Job: hold 96 magnets upright under a microplate in a handheld bead separator, 800 a year.

Datum is the centre of the face that the part sits on. The magnets are 6 ±0.1 mm in diameter and 6 mm long, 12 x 8 at 9 mm pitch, centred. They stand on a steel sheet 0.2 mm below the datum face and are glued in from above, one by one. Neighbours have opposite poles up and pull at each other sideways. The part must not weaken their field.

The base offers six M2.5 tapped holes at x = ±59.5 and y = 0, ±22 mm, for countersunk screws with 5.6 mm heads. Lugs around it leave 128.5 x 86.3 mm. The plate's skirt hangs 3.3 mm above the datum face and must touch neither this part nor the screws. Expect wiping with 70% ethanol.

The field rules out steel here, since it would link neighbouring magnets above the backing sheet. Aluminium 6061-T6, anodised against wiping, is non-magnetic and comes as 3 mm plate. That thickness leaves 0.3 mm under the skirt and still holds each magnet along about half its length.

All holes and the outline are cut in one set-up, so the 9 mm pitch doesn't depend on re-clamping. The bores are 6.2 mm: the largest magnet, 6.1 mm, still goes in, and a nominal one has 0.1 mm of glue all round. Each mouth is opened to 6.8 mm, which leads the magnet in and holds a fillet of epoxy. Between bores 2.8 mm of metal remains.

The six screw holes are 2.9 mm with 90° countersinks to 5.6 mm, so the heads end flush. The outline is 127 x 85 mm, inside the lugs, with 6 mm chamfers at its corners.

CAD program (FreeCAD, mm):

```python
"""Carrier."""

import FreeCAD as App
import Part
from FreeCAD import Vector

PITCH, COLUMNS, ROWS = 9, 12, 8
BORE_D, BORE_MOUTH = 6.2, 6.8  # a glue gap round a magnet of 6 +-0.1; the mouth leads it in and holds a fillet of epoxy
CARRIER_L, CARRIER_W, CARRIER_T, CARRIER_CORNER = 127, 85, 3, 6
SCREW_X, SCREW_PITCH = 59.5, 22
SCREW_HEAD = 5.6
SCREW_CLEAR = 2.9


def grid(x_pitch, y_pitch, columns, rows):
    return [
        Vector((i - (columns - 1) / 2) * x_pitch, (j - (rows - 1) / 2) * y_pitch, 0)
        for i in range(columns)
        for j in range(rows)
    ]


def countersunk(diameter, mouth):
    sink = (mouth - diameter) / 2  # 90 degree countersink
    bore = Part.makeCylinder(diameter / 2, CARRIER_T - sink)
    cone = Part.makeCone(diameter / 2, mouth / 2, sink, Vector(0, 0, CARRIER_T - sink))
    return bore.fuse(cone)


MAGNETS = grid(PITCH, PITCH, COLUMNS, ROWS)
SCREWS = grid(2 * SCREW_X, SCREW_PITCH, 2, 3)

x, y, c = CARRIER_L / 2, CARRIER_W / 2, CARRIER_CORNER
outline = Part.makePolygon([
    Vector(-x + c, -y, 0),
    Vector(x - c, -y, 0),
    Vector(x, -y + c, 0),
    Vector(x, y - c, 0),
    Vector(x - c, y, 0),
    Vector(-x + c, y, 0),
    Vector(-x, y - c, 0),
    Vector(-x, -y + c, 0),
    Vector(-x + c, -y, 0),
])
carrier = Part.Face(outline).extrude(Vector(0, 0, CARRIER_T))

magnet_hole = countersunk(BORE_D, BORE_MOUTH)
screw_hole = countersunk(SCREW_CLEAR, SCREW_HEAD)
holes = [magnet_hole.translated(p) for p in MAGNETS]
holes += [screw_hole.translated(p) for p in SCREWS]
carrier = carrier.cut(Part.makeCompound(holes))

result = carrier
Part.show(result)
```
